The front end of a 400 W servo motor carries the motor on its machine, by four 5.5 mm holes on a 70 mm circle and a 50 h7 pilot 3 mm high, and holds a 35 x 11 mm ball bearing from 3 to 14 mm behind the mounting face, with a 26 x 4 mm shaft seal ahead of it. Behind, a 60 mm square housing with a 55 mm bore and an O-ring round its mouth starts at 7 mm, its corners cut back by 10 mm each way to leave room for the four M5 mounting screws; four M3 tie screws, at x 26.5, y 16 and its quarter turns, end at 2.5 mm, and a flat ring with three M2.5 screws at radius 21.3 mm (105 degrees and every 120) clamps the bearing's outer ring from the rear. The bearing brings 335 N radially and 124 N forward, the mount takes 3.8 Nm, and the outside is sprayed at up to about 115 °C; 30,000 are needed a year.

The bearing, seal, pilot and housing must share one axis, and 30,000 a year pays for a die. So I cast the shield in A380, paint it, then turn it from both sides. That leaves the mounting face bright and flat.

The bearing's seat is 10.8 mm deep from its shoulder. The 11 mm bearing stands 0.2 mm proud, so the clamping ring bears on it and not on the boss. At 335 N the seat sees only 335 / (35 x 10.8) = 0.9 MPa.

A ring-shaped hollow separates the bearing boss from the 54.97 mm spigot that centres the housing. It keeps both walls between about 2.5 and 3.5 mm, and five pockets in the pilot's face thin the metal there too.

The tie screws reach 4.5 mm into the flange. Their holes are 6 mm deep with flat bottoms, so a full 1 mm of metal stays under the mounting face and no water gets in along the threads.

CAD program (FreeCAD, mm):

```python
"""Front shield."""

import math

import FreeCAD as App
import Part
from FreeCAD import Vector

FRAME, FLANGE_T, FLANGE_R = 60, 7, 3  # 60 mm servo flange: pilot 50 h7, four holes of 5.5 on PCD 70
PILOT_D, PILOT_H, MOUNT_PCD, MOUNT_D = 50, 3, 70, 5.5
POCKETS, POCKET_R0, POCKET_R1, POCKET_ANGLE, POCKET_DEPTH = 5, 15.3, 22.6, 52, 2.5
STOCK = 0.4  # on cast faces that are machined
SCREW_OUT = 26.5
SCREW_SIDE = 16
TIES = [(SCREW_OUT, SCREW_SIDE), (-SCREW_SIDE, SCREW_OUT), (-SCREW_OUT, -SCREW_SIDE), (SCREW_SIDE, -SCREW_OUT)]
TIE_DRILL, TIE_TAP = 6, 5.25  # flat-bottomed, to leave a floor under the mounting face
BORE_D = 55
SPIGOT_PLAY = 0.03
FRONT_SPIGOT = 4
SEAL_D = 26
FRONT_BEARING, FRONT_BEARING_Z = (15, 35, 11, 21.4), -14  # 6202: bore, outside, width, inner ring
KEEPER_R = 21.3
KEEPER_ANGLE = 105
KEEPER_TAP = 6
KEEPER_NIP = 0.2  # the front bearing stands proud of its boss, so that the keeper clamps its outer ring
ORIGIN, X, Y, Z = Vector(0, 0, 0), Vector(1, 0, 0), Vector(0, 1, 0), Vector(0, 0, 1)


def polar(r, angle):
    return Vector(r * math.cos(math.radians(angle)), r * math.sin(math.radians(angle)), 0)


def slope(angle):
    return math.tan(math.radians(angle))


def outline(points, up=Y):
    """A closed wire through points (x, y); a third number rounds that corner."""
    corners = [X * p[0] + up * p[1] for p in points]
    starts, ends, arcs = [], [], []
    for i, point in enumerate(points):
        corner = corners[i]
        if len(point) > 2:
            radius = point[2]
            a = (corners[i - 1] - corner).normalize()
            b = (corners[(i + 1) % len(corners)] - corner).normalize()
            half = a.getAngle(b) / 2
            start = corner + a * (radius / math.tan(half))
            end = corner + b * (radius / math.tan(half))
            middle = corner + (a + b).normalize() * (radius / math.sin(half) - radius)
            arcs.append(Part.Arc(start, middle, end).toShape())
        else:
            start = end = corner
            arcs.append(None)
        starts.append(start)
        ends.append(end)
    edges = []
    for i, arc in enumerate(arcs):
        if arc:
            edges.append(arc)
        edges.append(Part.LineSegment(ends[i], starts[(i + 1) % len(starts)]).toShape())
    return Part.Wire(edges)


def revolved(points):
    """A round piece from half of its section, as (radius, z)."""
    return Part.Face(outline(points, Z)).revolve(ORIGIN, Z, 360)


def tapped_hole(d, pitch, thread, drilled):
    """A blind hole that goes up from z = 0 and ends in a 140 degree point."""
    r = (d - pitch) / 2
    return revolved([(0, 0), (d / 2, 0), (d / 2, thread), (r, thread), (r, drilled), (0, drilled + r * slope(20))])


KEEPER_SCREWS = [polar(KEEPER_R, KEEPER_ANGLE + 120 * k) for k in range(3)]
MOUNT_HOLES = [polar(MOUNT_PCD / 2, 45 + 90 * k) for k in range(4)]
SPIGOT_R = (BORE_D - SPIGOT_PLAY) / 2
SHOULDER_Z, FRONT_BOSS_Z = FRONT_BEARING_Z + FRONT_BEARING[2], FRONT_BEARING_Z + KEEPER_NIP


def pocket_outline(inset):
    """The rounded sector of a pilot pocket, drawn in by inset."""
    rounding, half = 1.6, POCKET_ANGLE / 2
    r0, r1 = POCKET_R0 + rounding, POCKET_R1 - rounding
    w0 = half - math.degrees(math.asin(rounding / r0))
    w1 = half - math.degrees(math.asin(rounding / r1))
    corners = []
    for r, turn, start, end in [(r1, w1, w1 - 90, half), (r0, w0, half, 90 + w0),
                                (r0, -w0, 90 - w0, 180 - half), (r1, -w1, 180 - half, 270 - w1)]:
        centre = polar(r, turn - 90)
        corners.append([centre + polar(rounding - inset, angle) for angle in (start, (start + end) / 2, end)])
    a, b, c, d = corners
    curves = [
        Part.Arc(*a),
        Part.LineSegment(a[2], b[0]),
        Part.Arc(*b),
        Part.Arc(b[2], polar(POCKET_R0 + inset, -90), c[0]),
        Part.Arc(*c),
        Part.LineSegment(c[2], d[0]),
        Part.Arc(*d),
        Part.Arc(d[2], polar(POCKET_R1 - inset, -90), a[0]),
    ]
    return Part.Wire([curve.toShape() for curve in curves])


def pilot_pocket():
    floor = PILOT_H - POCKET_DEPTH
    top = pocket_outline(0).translated(Z * PILOT_H)
    bottom = pocket_outline(POCKET_DEPTH * slope(7)).translated(Z * floor)
    pocket = Part.makeLoft([top, bottom], True, True)
    return pocket.makeFillet(0.8, [e for e in pocket.Edges if e.CenterOfMass.z < floor + 0.01])


def flange_outline(inset):
    half, radius = FRAME / 2 - inset, FLANGE_R - inset
    return outline([(half, half, radius), (-half, half, radius), (-half, -half, radius), (half, -half, radius)])


def rib_outline(grow):
    x0, x1, y = KEEPER_R + 3 - 1.5 - grow, KEEPER_R + 3 + 1.5 + grow, 2.1 + grow
    return outline([(x0, -y), (x1, -y), (x1, y), (x0, y)])


def front_shield_casting():
    back, spigot, boss, seat = -FLANGE_T - STOCK, -FLANGE_T - FRONT_SPIGOT, FRONT_BOSS_Z - STOCK, FRONT_BEARING[1] / 2
    part = Part.makeLoft([flange_outline(0).translated(Z * STOCK),
                          flange_outline((STOCK - back) * slope(1.7)).translated(Z * back)], True, True)
    part = part.cut(Part.makeCylinder(PILOT_D / 2, 4 * FLANGE_T, Vector(0, 0, -2 * FLANGE_T)))
    part = part.fuse(revolved([
        (SEAL_D / 2 - 0.3, PILOT_H), (PILOT_D / 2 + 0.3, PILOT_H), (PILOT_D / 2 + 0.5, STOCK), (BORE_D / 2 + 0.5, STOCK),
        (BORE_D / 2 + 0.5, back), (BORE_D / 2 + 0.3, spigot), (24.95, spigot), (24.4, -3.2, 1), (21, -3.2, 1), (20.3, boss),
        (seat - 0.25, boss), (seat - 0.85, SHOULDER_Z - STOCK, 0.8), (SEAL_D / 2 - 0.75, SHOULDER_Z - STOCK)])).removeSplitter()
    for p in KEEPER_SCREWS:
        part = part.fuse(Part.makeCone(2.9, 3.7, -boss - 2.5, p + Z * boss))
    part = part.removeSplitter()
    rib_h = -spigot - 2.5
    rib = Part.makeLoft([rib_outline(0).translated(Z * spigot),
                         rib_outline(rib_h * slope(3.5)).translated(Z * (spigot + rib_h))], True, True)
    for k in range(len(KEEPER_SCREWS)):
        part = part.fuse(rib.rotated(ORIGIN, Z, KEEPER_ANGLE + 120 * k))
    part = part.removeSplitter()
    pocket = pilot_pocket()
    for k in range(POCKETS):
        part = part.cut(pocket.rotated(ORIGIN, Z, 360 / POCKETS * k))
    for p in MOUNT_HOLES:
        part = part.cut(Part.makeCone(MOUNT_D / 2 - 0.25, MOUNT_D / 2 - 0.75, STOCK - back, p + Z * back))
    return part


spigot, seat, pilot = -FLANGE_T - FRONT_SPIGOT, FRONT_BEARING[1] / 2, PILOT_D / 2 - 0.005
part = front_shield_casting()
part = part.cut(revolved([(pilot - 0.5, PILOT_H), (pilot, PILOT_H - 0.5), (pilot, 0), (FRAME, 0), (FRAME, PILOT_H)]))
part = part.cut(revolved([(FRAME, -FLANGE_T), (SPIGOT_R, -FLANGE_T), (SPIGOT_R, spigot + 0.6), (SPIGOT_R - 0.6, spigot), (FRAME, spigot)]))
part = part.cut(revolved([(0, PILOT_H), (SEAL_D / 2, PILOT_H), (SEAL_D / 2, SHOULDER_Z), (seat, SHOULDER_Z), (seat, FRONT_BOSS_Z + 0.5),
                          (seat + 0.5, FRONT_BOSS_Z), (FRAME, FRONT_BOSS_Z), (FRAME, -FRAME), (0, -FRAME)]))
part = part.cut(revolved([(0, PILOT_H), (SEAL_D / 2 + 0.6, PILOT_H), (0, PILOT_H - SEAL_D / 2 - 0.6)]))
for p in MOUNT_HOLES:
    part = part.cut(Part.makeCylinder(MOUNT_D / 2, 4 * FLANGE_T, p - Z * (2 * FLANGE_T)))
    part = part.cut(Part.makeCone(MOUNT_D / 2, MOUNT_D / 2 + 0.3, 0.3, p - Z * 0.3))
for x, y in TIES:
    part = part.cut(Part.makeCylinder(1.25, TIE_DRILL, Vector(x, y, -FLANGE_T)))
    part = part.cut(Part.makeCylinder(1.5, TIE_TAP, Vector(x, y, -FLANGE_T)))
keeper_hole = tapped_hole(2.5, 0.45, KEEPER_TAP, KEEPER_TAP + 1)
for p in KEEPER_SCREWS:
    part = part.cut(keeper_hole.translated(p + Z * FRONT_BOSS_Z))

result = part.removeSplitter()
Part.show(result)
```
